This is the middle section of a micro servo's case; it carries the motor, position sensor and gear pin. Measure from the output axis, x towards the motor, and up from the lower seam. Covers of 23.2 x 12.2 mm, centred at x = 5.5 with 1 mm walls, meet it at heights 0 and 10.3; the lower has a lip 0.45 mm thick and high, broken at the end away from the motor, where this cover pinches three 0.9 mm wires, side by side, against the middle section. Four 1.2 mm screws pass through on a 20.4 x 9.4 mm grid. The sensor (9 mm across, 3.5 high, 1.2 mm shaft up, nib 0.4 x 1.1 on the side away from the motor) and the motor (8 x 10 x 12 mm, front boss 4 mm, x = 11.6) both have their tops at 9.2. A 1 mm pin at x = 6 starts at 7.0 and takes 10 N sideways. A 9.64 mm wheel turns on it from 10.55; another gear rests on the sensor's axis at 11.6. Assembly pushes the sensor down. 55 °C; 300,000 a year.

The gears mesh well only if three axes keep their distances, so one 1.1 mm deck holds all three seats, and pins in one mould half form them. ABS, injection moulded, suits the volume and 55 °C.

The gear pin is gripped by three flats, each 0.02 mm tight, in a 1.08 mm hole. The plastic crushes into the room between them and does not split the deck. The motor's boss is gripped by 0.02 mm, which centres it; glue holds the motor in.

The sensor enters from below into a keyed pocket. Two lugs, 3 mm wide, are then hot-staked 0.6 mm over its back and take the push of assembly. A boss 1.25 mm high carries the upper gear and is cut away where the 9.64 mm wheel passes.

The sleeve's walls are about 1 mm thick, but only 0.35 mm is left at the lower seam between the motor's pocket and the two screw holes beside it. Between the pockets two 2 mm holes core out the thick part. A 0.5 mm spigot locates the top cover, and a groove takes the lower lip.

The model, in CadQuery:

```python
"""Middle case. A sleeve under the gear deck, with pockets for motor and potentiometer. Its origin is on the lower seam at the middle of the case, 5.5 mm from the output axis towards the motor."""

import math
import cadquery as cq

CASE_L, CASE_W, CORNER_R = 23.2, 12.2, 0.5
WALL = 1
DRAFT, FULL_DRAFT = 0.6, 1
LOWER_SEAM = 5.4
UPPER_SEAM = 15.7
ROOM_L, ROOM_W = CASE_L - 2 * WALL, CASE_W - 2 * WALL
LEAD_IN, FINE_LEAD_IN = 0.3, 0.2  # at the mouths of seats; the fine one where a bearing is short
LIP_T, LIP_H, LIP_PLAY, LIP_END = 0.45, 0.45, 0.05, 3.2
SCREW_INSET = 1.4
SCREW_GRID = (CASE_L - 2 * SCREW_INSET, CASE_W - 2 * SCREW_INSET, 2, 2)
SCREW_HOLE_D = 1.32
SCREW_WAIST = 13.5
COLUMN_R, PILOT_BOSS_R = 1.75, 1.5
STAGES = [(0.2, 9, 47, 20, 0.5), (0.25, 9, 39, 20, 0.5), (0.3, 9, 31, 25, 0.35), (0.4, 7, 23, 25, 0.3)]
CENTRES = [module * (pinion + wheel) / 2 for module, pinion, wheel, *_ in STAGES]
OUTPUT_X = -(CASE_L - CASE_W) / 2
PIN_X = OUTPUT_X + CENTRES[-1]
MOTOR_X = PIN_X + CENTRES[0]
RUNNING_PLAY = 0.02
PIN_D = 1
PIN_Z = 12.4
PIN_SEAT_D, PIN_PRESS = 1.08, 0.04
DECK_T, POCKET_DEPTH, SLEEVE_WALL = 1.1, 3.5, 1.05
DECK_UNDER = UPPER_SEAM - DECK_T
POCKET_Z = DECK_UNDER - POCKET_DEPTH
SPIGOT_T, SPIGOT_H, SPIGOT_GAP = 0.8, 0.5, 6
SHAFT_BOSS_D, SHAFT_BOSS_TOP, FIRST_GEAR_ROOM_D = 4, 16.95, 9.9
CORING_D, CORING_X, CORING_Y = 2, 0.4, 3.8
POCKET_PLAY, MOTOR_SEAT_GRIP = 0.1, 0.02
STAKE_W, STAKE_H, STAKE_LAP = 3, 0.7, 0.6  # the two lugs that are staked over the potentiometer
MOTOR_D = 10
MOTOR_FLATS = 8
MOTOR_BOSS_D = 4
POT_D = 9
POT_NIB = (0.4, 1.1)
POT_SHAFT_D = 1.2
WIRE_D, NOTCH_PLAY = 0.9, 0.1


def level(z, x=0):
    return cq.Workplane("XY", origin=(x, 0, z))


def lean(height, degrees):
    return height * math.tan(math.radians(degrees))


def lead_in(d, x, z, size=LEAD_IN, up=1):
    """The chamfer at the lower mouth of a bore; with up=-1, at the upper mouth."""
    return cq.Solid.makeCone(d / 2 + size, d / 2 - 0.05, size + 0.05, cq.Vector(x, 0, z), cq.Vector(0, 0, up))


def flared(plane, x, z, width):
    """The profile of the lead-in between two flats, on an upright plane."""
    w = width / 2
    return (
        cq.Workplane(plane, origin=(x, 0, z))
        .polyline([(-w - LEAD_IN, 0), (w + LEAD_IN, 0), (w, LEAD_IN), (-w, LEAD_IN)])
        .close()
    )


def corner_columns(radius):
    """The four screw columns in plan, each run out into its corner."""
    return (
        cq.Sketch()
        .rarray(SCREW_GRID[0] + 2 * radius, SCREW_GRID[1] + 2 * radius, 2, 2)
        .rect(4 * radius, 4 * radius)
        .reset()
        .vertices()
        .fillet(radius)
        .reset()
    )


def case_outline(length):
    return cq.Sketch().rect(length, CASE_W).vertices().fillet(CORNER_R).reset()


def case_room(column_r, play, z, height, angle=0):
    """The inside of the case, between walls and columns; it narrows upwards by the draft."""
    columns = level(z).placeSketch(corner_columns(column_r + play)).extrude(height, taper=-angle)
    return level(z).rect(ROOM_L - 2 * play, ROOM_W - 2 * play).extrude(height, taper=angle).cut(columns)


def seam_lip(play=0):
    """The dust lip of the lower seam in plan; it stops short of the corners and the lead."""
    return (
        cq.Sketch()
        .rect(ROOM_L + 2 * (LIP_T + play), CASE_W - 2 * (LIP_END - play))
        .rect(CASE_L - 2 * (LIP_END - play), ROOM_W + 2 * (LIP_T + play))
        .rect(ROOM_L - 4 * play, ROOM_W - 4 * play, mode="s")
        .push([(-CASE_L / 2, 0)])
        .rect(4 * WALL, 3 * WIRE_D + NOTCH_PLAY + 2 * (LIP_PLAY - play), mode="s")
        .reset()
    )


def flat_can(grow, z, height):
    """The motor's shape: a round with two flats."""
    flats = level(z, MOTOR_X).rect(MOTOR_FLATS + 2 * grow, 2 * MOTOR_D).extrude(height, taper=DRAFT)
    return level(z, MOTOR_X).circle(MOTOR_D / 2 + grow).extrude(height, taper=DRAFT).intersect(flats)


def keyed_round(grow, z, height):
    """The potentiometer's shape: a round with a nib."""
    nib = (
        level(z, OUTPUT_X - POT_D / 2)
        .rect(2 * (POT_NIB[0] + grow), POT_NIB[1] + 2 * grow)
        .extrude(height, taper=DRAFT)
    )
    return level(z, OUTPUT_X).circle(POT_D / 2 + grow).extrude(height, taper=DRAFT).union(nib)


def stake_lugs(inner_r):
    """The two lugs beside the potentiometer in plan, from the side walls in to that radius."""
    return cq.Sketch().rect(STAKE_W, ROOM_W).circle(inner_r, mode="s")


staked = True  # the lugs as they are after assembly; False gives them as moulded

top, under, pocket, waist = (z - LOWER_SEAM for z in (UPPER_SEAM, DECK_UNDER, POCKET_Z, SCREW_WAIST))
pot_play, motor_play = (POCKET_PLAY / 2 + lean(depth, DRAFT) for depth in (under - pocket, under))
motor_seat_d = MOTOR_BOSS_D - MOTOR_SEAT_GRIP

case = level(0).placeSketch(case_outline(CASE_L)).extrude(top, taper=DRAFT)

# Spigot of the top cover, open beside the first gear
case = (
    case.union(case_room(PILOT_BOSS_R, LIP_PLAY, top, SPIGOT_H, FULL_DRAFT))
    .faces(">Z")
    .edges()
    .chamfer(LEAD_IN / 2)
    .cut(case_room(PILOT_BOSS_R, LIP_PLAY + SPIGOT_T, top, SPIGOT_H))
    .cut(level(top, PIN_X).rect(SPIGOT_GAP, CASE_W).extrude(SPIGOT_H))
)

# Boss under the second gear, cut back for the first
boss_h = SHAFT_BOSS_TOP - UPPER_SEAM
first_gear_room = level(top, PIN_X).circle(FIRST_GEAR_ROOM_D / 2).extrude(boss_h, taper=-FULL_DRAFT)
boss = level(top, OUTPUT_X).circle(SHAFT_BOSS_D / 2).extrude(boss_h, taper=FULL_DRAFT).cut(first_gear_room)
case = case.union(boss)

case = case.cut(case_room(COLUMN_R, SLEEVE_WALL - WALL, 0, pocket, DRAFT))
case = case.cut(level(0).placeSketch(seam_lip(LIP_PLAY)).extrude(LIP_H + 2 * LIP_PLAY))

# Motor pocket, with lead-ins for the can's flats
case = case.cut(flat_can(motor_play, 0, under)).cut(
    flared("XZ", MOTOR_X, pocket, MOTOR_FLATS + POCKET_PLAY).extrude(ROOM_W / 2 - COLUMN_R - 0.5, both=True)
)

# Potentiometer pocket with its keyway and their lead-ins
case = (
    case.cut(keyed_round(pot_play, pocket, under - pocket))
    .cut(lead_in(POT_D + POCKET_PLAY, OUTPUT_X, pocket))
    .cut(
        flared("YZ", OUTPUT_X, pocket, POT_NIB[1] + POCKET_PLAY)
        .extrude(-(POT_D / 2 + POT_NIB[0] + POCKET_PLAY / 2))
    )
)

# Two ribs guide the potentiometer in, and are then hot-staked over its back; they take the output's thrust
ribs, heads = stake_lugs(POT_D / 2 + pot_play), stake_lugs(POT_D / 2 - STAKE_LAP)
case = case.union(level(pocket, OUTPUT_X).placeSketch(ribs).extrude(LEAD_IN))
if staked:
    case = case.union(level(pocket, OUTPUT_X).placeSketch(heads).extrude(-STAKE_H))
else:
    rib_h = STAKE_H * sum(face.Area() for face in heads) / sum(face.Area() for face in ribs)
    case = case.union(level(pocket, OUTPUT_X).placeSketch(ribs).extrude(-rib_h))
    case = case.cut(lead_in(POT_D + 2 * pot_play, OUTPUT_X, pocket - rib_h, FINE_LEAD_IN))

# Coring between the pockets
case = case.cut(
    level(pocket)
    .pushPoints([(CORING_X, CORING_Y), (CORING_X, -CORING_Y)])
    .circle(CORING_D / 2)
    .extrude(under - pocket, taper=FULL_DRAFT)
)

# The gear pin's seat grips by three flats, which crush into the room between them and so don't split the deck
pin_flats = level(top, PIN_X).polygon(3, (PIN_D - PIN_PRESS) / math.cos(math.pi / 3)).extrude(PIN_Z - UPPER_SEAM)
pin_seat = level(top, PIN_X).circle(PIN_SEAT_D / 2).extrude(PIN_Z - UPPER_SEAM).intersect(pin_flats)
case = case.cut(pin_seat).cut(lead_in(PIN_D - PIN_PRESS, PIN_X, top, FINE_LEAD_IN, up=-1))

# Seats of the motor and the potentiometer's shaft
case = (
    case.cut(level(under, MOTOR_X).circle(motor_seat_d / 2).extrude(top - under))
    .cut(level(under, OUTPUT_X).circle((POT_SHAFT_D + RUNNING_PLAY) / 2).extrude(SHAFT_BOSS_TOP - DECK_UNDER))
    .cut(lead_in(motor_seat_d, MOTOR_X, under, FINE_LEAD_IN))
    .cut(lead_in(POT_SHAFT_D + RUNNING_PLAY, OUTPUT_X, under))
)

# Screw holes, tapered up to a waist
case = case.cut(
    level(0).rarray(*SCREW_GRID).circle(SCREW_HOLE_D / 2 + lean(waist, DRAFT)).extrude(waist, taper=DRAFT)
).cut(level(waist).rarray(*SCREW_GRID).circle(SCREW_HOLE_D / 2).extrude(top - waist))

result = case
```
